Link between a hip servo and the knee of a small robot's leg. Datum: hip axis on the link's inner face, x toward the knee, z outward.

- Knee axis at x 35. It runs in a plastic bush, 5.05 mm outside and 5.5 long under a 0.5 mm flange, which may enter from either face.
- Servo horn: one arm, 6.4 mm wide with round ends centred at x 0 and 12.5. The arm's outer face lies at z 1.8.
- M2 screws from outside hold the horn: one at x 0 with a 6 mm washer, one at x 9.5 with a 4.5 mm washer. Washer and head together are 2.5 mm high.
- Other links sweep past at z -0.5 and z 6.5, so nothing may stand proud.
- Hip torque: up to 0.4 N m, both ways.
- Indoors; 200 needed a year.

Torque should pass through the horn's shape, not through screw friction. The inner face therefore has a pocket 1.8 mm deep and 6.6 wide that keys the whole arm, with 0.2 mm of play.

The link is 6 mm thick, which leaves 0.5 mm to the neighbours on both sides. Washers and heads sit in sinks 2.6 mm deep, just under the surface, over a 1.6 mm floor that clamps the horn.

Width is 9 mm, so 2 mm of wall remains round the bush. At the arm's screw, x 9.5, the moment is at most 0.4 x 25.5/35 = 0.29 N m; even without the horn's help the section of 66 mm³ sees under 5 MPa. A slotted cable tab reaches 10 mm out on one side; it is spare, as no wire is tied to it.

PETG is printed solid on the outer face, so the pocket is a top face and bending runs along the layers. The sinks need support. The bush's hole is reamed to 5 mm for a 0.05 mm press fit.

The model, in CadQuery:

```python
"""Upper link A."""

import math
import cadquery as cq

UPPER = 35
LINK_T = 6
UPPER_W = 9
SLOT_W, SLOT_R = 3, 0.8
UPPER_SLOTS = ((4.5, 14), (17, 29))
TAB_FROM, TAB_TO, TAB_RUN_OUT, TAB_OUT, TAB_SLOT_AT = 15, 29.5, 32, 10, 6.8  # cable tab of the upper links
HORN_SINK_D, HORN_SINK = 6.3, 2.6
ARM_SCREW_AT = 9.5  # second screw, in the first slot, into the horn's arm
WASHER_SINK_D = 4.8
LEAD_IN = 0.3
BUSH_D = 5
HORN_W = 6.4
HORN_REACH = 12.5
HORN_POCKET = 1.8
HORN_PLAY = 0.2


def corners(part, *places):
    return part.edges("|Z").filter(
        lambda e: any(math.dist((e.Center().x, e.Center().y), p) < 1e-3 for p in places)
    )


def rounded_slot(length, x, y, z=0):
    return (
        cq.Workplane("XY")
        .box(length, SLOT_W, LINK_T, centered=(True, True, False))
        .edges("|Z")
        .fillet(SLOT_R)
        .translate((x, y, z))
    )


hand = 1

edge = UPPER_W / 2
tab = [(TAB_FROM, 0), (TAB_RUN_OUT, 0), (TAB_RUN_OUT, hand * edge), (TAB_TO, hand * TAB_OUT), (TAB_FROM, hand * TAB_OUT)]
link = (
    cq.Workplane("XY")
    .center(UPPER / 2, 0)
    .slot2D(UPPER + UPPER_W, UPPER_W)
    .extrude(LINK_T)
    .union(cq.Workplane("XY").polyline(tab).close().extrude(LINK_T))
)
link = corners(link, *tab[3:]).fillet(1.5)
link = corners(link, (TAB_FROM, hand * edge), tab[2]).fillet(1)

start, end = UPPER_SLOTS[1]
link = link.cut(rounded_slot(end - start, (start + end) / 2, 0))
link = link.cut(rounded_slot(end - start - 0.5, (start + end) / 2 - 0.5, hand * TAB_SLOT_AT))

# the horn keys into this pocket
pocket_w = HORN_W + HORN_PLAY
pocket = (
    cq.Workplane("XY")
    .center(HORN_REACH / 2, 0)
    .slot2D(HORN_REACH + pocket_w, pocket_w)
    .extrude(HORN_POCKET)
)
pocket_mouth = cq.selectors.BoxSelector(
    (-pocket_w / 2 - 0.1, -pocket_w / 2 - 0.1, -0.1),
    (HORN_REACH + pocket_w / 2 + 0.1, pocket_w / 2 + 0.1, 0.1),
    boundingbox=True,
)
link = link.cut(pocket).edges(pocket_mouth).chamfer(LEAD_IN)

# the first slot has a floor, over the horn
start, end = UPPER_SLOTS[0]
link = link.cut(rounded_slot(end - start, (start + end) / 2, 0, LINK_T - HORN_SINK))

for x, sink in ((0, HORN_SINK_D), (ARM_SCREW_AT, WASHER_SINK_D)):
    link = (
        link.faces(">Z")
        .workplane(origin=(0, 0, LINK_T))
        .pushPoints([(x, 0)])
        .cboreHole(2.2, sink, HORN_SINK)
    )
link = link.faces(">Z").workplane(origin=(0, 0, LINK_T)).pushPoints([(UPPER, 0)]).hole(BUSH_D)
link = link.edges("%CIRCLE").filter(lambda e: abs(2 * e.radius() - BUSH_D) < 1e-4).chamfer(LEAD_IN)

result = link
```
